If a duct-cleaning robot gets stuck, it is dragged out backwards by a 6 mm cord looped round this part at the stern, with a pull of 200 N. It joins the ends of two rails, each 12 mm square, whose middles lie 70 mm to either side of the robot's centre line and which have an M4 thread in the middle of the end face, 9.5 mm deep. Hands and hoses pass over it, disinfectant drips on it, and ten are needed a year.

The cord must pull on the centre line, or the robot slews into the wall. A notch 2.5 mm deep, cut to an 8 mm circle in the upper edge, keeps it there.

The bar is 152 mm long and 12 mm high, flush with the rails' outer faces. Its thickness lies along the pull. With 200 N in the middle of a 140 mm span, the moment is 7,000 N mm; the notch leaves 9.5 mm of height, so 8 mm of thickness gives 9.5 × 8² / 6 = 101 mm³ and 69 MPa. That is a third of the yield of 304, which needs no coating here.

Each end is held by one countersunk M4 screw that takes 100 N in tension; the heads lie flush and catch neither hose nor hand. Outline and notch are laser-cut together, then the two holes are drilled and countersunk. The laser leaves the edges of outline and notch sharp, and they would cut hands and chafe the cord under load. So all of them are filed round to 0.5 mm before the bar is fitted, which takes less than 1% of its strength.

The model, in build123d:

```python
"""Crossbar. It lies on the face that meets the rails, with the origin in that face's middle: +y is up on the robot, +z points astern, along the pull, and +x to the robot's right."""

from math import radians, tan
from build123d import *

SIDES = (-1, 1)  # left, right
DOWN = (0, 0, -1)
CLEAR = {3: 3.4, 4: 4.5, 5: 5.5, 6: 6.6}
BAR = 12  # height of the crossbar, and width of the square rails
RAIL_X = 70
CROSSBAR_T, TOW_NOTCH = 8, 8
EDGE_R = 0.5  # on all edges of outline and notch, for hands and cord


def hole(at, along, d, depth, **more):
    return dict(at=tuple(at), along=tuple(along), d=d, depth=depth, **more)


def sunk(at, along, size, depth):
    """For an ISO 10642 screw."""
    return hole(at, along, CLEAR[size], depth, countersink=round(2.24 * size, 2))


def drills(holes):
    """What the drills, taps and countersinks take away."""
    cutters = []
    for h in holes:
        plane, r = Plane(origin=h["at"], z_dir=h["along"]), h["d"] / 2
        cutters += [Solid.make_cylinder(r, h["depth"], plane), Solid.make_cone(r, 0, r * tan(radians(31)), plane.offset(h["depth"]))]
        if "tap" in h:
            cutters.append(Solid.make_cylinder(h["tap"] / 2, h["tap_depth"], plane))
        if "countersink" in h:
            cutters.append(Solid.make_cone(h["countersink"] / 2, 0, h["countersink"] / 2, plane))
    return cutters


CROSSBAR_HOLES = [sunk((s * RAIL_X, 0, CROSSBAR_T), DOWN, 4, CROSSBAR_T + 1) for s in SIDES]

with BuildPart() as bar:
    with BuildSketch():
        Rectangle(2 * RAIL_X + BAR, BAR)
        with Locations((0, BAR / 2 + 1.5)):  # seat of the recovery cord
            Circle(TOW_NOTCH / 2, mode=Mode.SUBTRACT)
    extrude(amount=CROSSBAR_T)
    fillet(bar.edges(), EDGE_R)
    add(drills(CROSSBAR_HOLES), mode=Mode.SUBTRACT)

result = bar.part
```
